- A standing axle: carries a wheel with its motor, and leads the motor's wires into the vehicle.
- Datum: tyre's middle plane, z outboard (mm).
- Clamp: 16 bore, z -108 to -68; a flat plate presses down 6 above the axis.
- Seal: for a 17 shaft, z -45 to -38.
- Bearings: 17 bore, z -37 to -27; 15 bore, z 12.5 to 21.5, with a shim 15 x 21 x 0.5 inboard of it. Inner rings slide on.
- Stator carrier: 17 bore, pressed on, z -15.5 to 3.5; key 5 x 5 x 12; circlip 17 x 1 outboard.
- Wires: four of 2.4 diameter, entering between z -26 and -17 through a glued plastic bush 9.9 x 7.9 outside, then along the axle in a sleeve 8.6 outside.
- Loads: 434 N up at z 0, 304 N sideways at the ground 128 below, 20 N m of torque.
- Wet outside. 400 a year.

The worst moment is at the clamp's outer face: 434 x 0.068 + 304 x 0.128 = 68 N m. There the 16 mm shank has a bore and a flat, which leave a modulus of about 303 mm³ and give 225 MPa. Tempered 420 stainless yields above 500 MPa and resists wet without plating. It is turned from bar already tempered, so no later heat treatment bends it.

The 8.5 mm bore grips the sleeve and stops at z -18, so the outboard end stays solid under the key and small bearing. An 8 x 10 mm slot lets the wires in.

A 21 mm collar between bearing and carrier locates both, and gives back the section that the slot removes. Flat, slot and keyway face the same way, so one milling setup does all three.

The seats are ground. Bearings slide on at 0.01 under size; the carrier first slides on a pilot, then presses on at 0.03 over.

CAD program (CadQuery, mm):

```python
"""Axle. Flat, wire slot and keyway all face +x."""

import cadquery as cq

TRACK = 406
STACK = 18
STACK_TO = 8
STACK_FROM = STACK_TO - STACK
CARRIER_PILOT_Z = -4
OUTER_BEARING, OUTER_BEARING_Z = (15, 32, 9), 12.5  # 6002
INNER_BEARING, INNER_BEARING_Z = (17, 35, 10), -37  # 6003
SHIM = (15, 21, 0.5)  # DIN 988, picked to leave the bearings without end load
SHIM_Z = OUTER_BEARING_Z - SHIM[2]
CARRIER_FROM = STACK_FROM - 5.5
CARRIER_TO = 3.5
KEY = (5, 5, 12)  # DIN 6885 A; the keyway is 3 deep in the axle and 2.3 in the carrier
KEY_Z = -4.5
KEY_SEAT = 5.5
CIRCLIP_GROOVE = (16.2, 1.1)  # DIN 471, 17 x 1
AXLE_D, AXLE_BORE, AXLE_FLAT, COLLAR_D = 16, 8.5, 6, 21
AXLE_END, AXLE_STEP, AXLE_BORE_END, AXLE_TIP = -111, -50, -18, 21
AXLE_SEATS = [  # ground: diameter, from, to
    (AXLE_D - 0.04, AXLE_END, AXLE_STEP - 2),  # slides into the clamp's bore
    (INNER_BEARING[0] - 0.01, AXLE_STEP, INNER_BEARING_Z + INNER_BEARING[2]),  # g6: the standing inner rings slide on
    (INNER_BEARING[0] + 0.03, CARRIER_FROM, CARRIER_PILOT_Z),  # pressed into the carrier
    (INNER_BEARING[0] - 0.01, CARRIER_PILOT_Z, SHIM_Z),  # the carrier's pilot
    (OUTER_BEARING[0] - 0.01, SHIM_Z, AXLE_TIP),  # g6
]
AXLE_LEAD = 0.5
WIRE_SLOT_Z, WIRE_SLOT_L, WIRE_SLOT_W = -21.2, 10, 8
SEAT_W = 40
SEAT_Y = 115


def half_section(points):
    """A section (radius, z), ready to revolve about Z."""
    return cq.Workplane("XZ").polyline(points).close()


def axle_profile(stock=0):
    """Radius and z from each end of the axle to its collar, with stock on the ground seats."""
    shank, journal, seat, pilot, tip = (diameter / 2 + stock for diameter, *_ in AXLE_SEATS)
    shank_end, collar = AXLE_SEATS[0][2], AXLE_SEATS[1][2]
    inboard = [(shank - 0.8, AXLE_END), (shank, AXLE_END + 0.8), (shank, shank_end), (journal, AXLE_STEP), (journal, collar), (COLLAR_D / 2, collar)]
    outboard = [(tip - 0.6, AXLE_TIP), (tip, AXLE_TIP - 0.6), (tip, SHIM_Z), (pilot - 0.2, SHIM_Z), (pilot, SHIM_Z - 0.6),
                (pilot, CARRIER_PILOT_Z), (seat, CARRIER_PILOT_Z - 0.5), (seat, CARRIER_FROM), (COLLAR_D / 2, CARRIER_FROM)]
    return inboard, outboard


AXLE_FLAT_Z, AXLE_FLAT_L = SEAT_Y - TRACK / 2, SEAT_W + 0.6  # the clamp's flat plate lies in this notch

bore, (inboard, outboard) = AXLE_BORE / 2, axle_profile()
cable_way = [(0, AXLE_BORE_END + 0.6 * bore), (bore, AXLE_BORE_END), (bore, AXLE_END + AXLE_LEAD), (bore + AXLE_LEAD, AXLE_END)]
axle = half_section([*inboard, *outboard[::-1], (0, AXLE_TIP), *cable_way]).revolve(360, (0, 0), (0, 1))

circlip_groove = (
    cq.Workplane("XY")
    .workplane(offset=CARRIER_TO)
    .circle(COLLAR_D / 2)
    .circle(CIRCLIP_GROOVE[0] / 2)
    .extrude(CIRCLIP_GROOVE[1])
)
flat = (
    cq.Workplane("XY")
    .box(5, AXLE_D, AXLE_FLAT_L, centered=(False, True, True))
    .translate((AXLE_FLAT, 0, AXLE_FLAT_Z))
)
axle = axle.cut(circlip_groove).cut(flat)

for floor, z, length, width in ((KEY_SEAT, KEY_Z, KEY[2], KEY[0]), (0, WIRE_SLOT_Z, WIRE_SLOT_L, WIRE_SLOT_W)):
    slot = cq.Workplane("YZ").workplane(offset=floor).center(0, z).slot2D(length, width, 90).extrude(COLLAR_D)
    axle = axle.cut(slot)

result = axle
```
